- The upper and lower skins of a wing meet edge to edge at the leading edge. This piece backs that seam between the body and the motor nacelle, and places the ribs' noses.
- Datum: x from the aircraft's centreline, y aft.
- Leading edge: straight, from y −114 at x 270 to y 0 at x 937.
- Skins: 0.9 mm ABS, with a 0.15 mm glue line. Their supplied surfaces are blunt: 8 mm behind the edge the wing is 23 mm tall at the body and 22 mm at the nacelle.
- Ribs: 3 mm plywood at x 271.5, 350.5 and 522.3; their noses end 6 mm behind the leading edge.
- Free length: x 270 to 524.
- Load: 0.5 kPa of air pressure at 100 km/h, and handling.
- 200 a year.

The seam needs a glue face behind both skins, on a nose that tapers along the span. Printed PA12 follows that surface directly, and the rib seats come with it.

The strip is a channel with a 1 mm wall that reaches about 8 mm back from the leading edge. Each skin therefore laps on it above and below the seam, and a knock no longer falls on two thin edges. The inside stays open to save weight.

At each rib the channel is filled by a solid pad 8 mm wide, cut short at the strip's two ends, where its notch is open on the outer side. A 3.6 mm notch in the pad takes the 3 mm rib with 0.3 mm of room a side for glue. The notch starts at the rib's nose, 6 mm behind the edge, so the strip finds its place on the ribs before the skins go on. It runs from x 270.5 to 523.3 and stays clear of body and nacelle.

The part in CadQuery (millimetres):

```python
"""Port inner nose strip."""

import math
import cadquery as cq

ROOT = 270  # where a wing comes off the centre body
WING_END = 937
ROOT_ROW = (-114, 371, 56)  # leading edge, trailing edge, thickness
END_ROW = (0, 430, 47)
CENTRE_ROW = (-236, 436, 57)
CENTRE_BLEND = (106, 110, 100)  # how far each of the three reaches along the span
EDGE = 0.8  # half the trailing edge's thickness
CAMBER = 0.08  # reflexed
HUMP_H, HUMP_W = 51, 88
CHIN_H, CHIN_W = 9, 120
SKIN = 0.9
BOND = 0.15  # glue line between frame and skin, and in printed seats
SEAM = 0.09  # half the glue line between two skins
NOSE_LAP, NOSE_WALL = 8, 1  # the strips that back the leading edge's seam
PLY = 3
SLOT = PLY + 0.15
RIB_NOSE = 6  # from the leading edge to a rib
MOTOR_X = 550
NACELLE_W = 52
ELEVON_X = (352, 872)
RIB_X = {"root": ROOT + PLY / 2, "inner": ELEVON_X[0] - PLY / 2, "inner motor": MOTOR_X - (NACELLE_W + SLOT) / 2 - 0.1,
         "outer motor": MOTOR_X + (NACELLE_W + SLOT) / 2 + 0.1, "middle": 755, "outer": ELEVON_X[1] + PLY / 2, "end": WING_END - PLY / 2}


def fade(x, width):
    return math.exp(-(abs(x) / width) ** 2.4)


def station(x):
    """Leading edge, trailing edge and thickness of the centre body and inner wing at x."""
    wing = [a + (b - a) * (abs(x) - ROOT) / (WING_END - ROOT) for a, b in zip(ROOT_ROW, END_ROW)]
    return [v + (centre - v) * fade(x, width) for v, centre, width in zip(wing, CENTRE_ROW, CENTRE_BLEND)]


def airfoil(u, thickness, side):
    """Height of the upper (side 1) or depth of the lower (side -1) surface at the fraction u of the chord."""
    return thickness * math.sqrt(u) * (1 - u) * (1.66 - 0.95 * u + 0.55 * u * u) * (1 + side * CAMBER * (1 - 1.5 * u)) + EDGE * u


def surface(x, t, side):
    """A point of the outer surface; t runs from 0 at the leading edge to 1 at the trailing edge."""
    lead, trail, thickness = station(x)
    u = math.sin(t * math.pi / 2) ** 2
    if side > 0:
        s = x / (HUMP_W * (1 - 0.1 * u * u))
        swell = HUMP_H * u ** 0.6 * (1 - u ** 6) * math.exp(-0.3 * s ** 2 - 0.7 * s ** 4)
    else:
        swell = CHIN_H * (math.sqrt(u / 0.02) * math.exp(0.5 - u / 0.04) - 3 * u * (1 - u) ** 3) * fade(x, CHIN_W)
    return cq.Vector(x, lead + u * (trail - lead), side * (SEAM + airfoil(u, thickness, side) + swell))


def under(x, t, side, depth):
    """The point in the same section that lies depth under the outer surface."""
    t = min(t, 0.995)
    along = surface(x, t + 1e-4, side) - surface(x, max(t - 1e-4, 0), side)
    normal = (surface(x + 0.01, t, side) - surface(x - 0.01, t, side)).cross(along).normalized() * side
    return surface(x, t, side) - cq.Vector(0, normal.y, normal.z) * (depth / (1 - normal.x ** 2))


def steps(a, b, count):
    """From a to b."""
    return [a + (b - a) * k / count for k in range(count + 1)]


def nose_section(x, depth, reach):
    """The inside of the leading edge, back to about reach behind it."""
    lead, trail, _ = station(x)
    last = 2 / math.pi * math.asin(math.sqrt(reach / (trail - lead)))
    upper, lower = ([under(x, t, side, depth) for t in steps(0, last, 4)] for side in (1, -1))
    nose = cq.Edge.makeSpline([*lower[:0:-1], (upper[0] + lower[0]) * 0.5, *upper[1:]], parameters=list(range(9)))
    return cq.Wire.assembleEdges([nose, cq.Edge.makeLine(upper[-1], lower[-1])])


def nose_strip(places, ribs):
    """A channel that both skins lap on, with a solid, notched pad on the nose of each rib; a rib is its x and the y of its nose."""
    room = cq.Workplane(obj=cq.Solid.makeLoft(
        [nose_section(x, SKIN + BOND + NOSE_WALL, 2 * NOSE_LAP) for x in (places[0] - 1, *places[1:-1], places[-1] + 1)]
    )).cut(cq.Workplane("XY").pushPoints(ribs).box(PLY + 5, 60, 60))
    notches = cq.Workplane("XY").pushPoints(ribs).box(PLY + 0.6, 30, 60, centered=(True, False, True))
    strip = cq.Workplane(obj=cq.Solid.makeLoft([nose_section(x, SKIN + BOND, NOSE_LAP) for x in places]))
    return strip.cut(room).cut(notches)


def make_wing_nose(outer):
    """One lies on each side of the nacelle."""
    ribs = [x for x in RIB_X.values() if (x > MOTOR_X) == outer]
    return nose_strip([ribs[0] - 1, ribs[-1] + 1], [(x, station(x)[0] + RIB_NOSE) for x in ribs])


result = make_wing_nose(False)
```
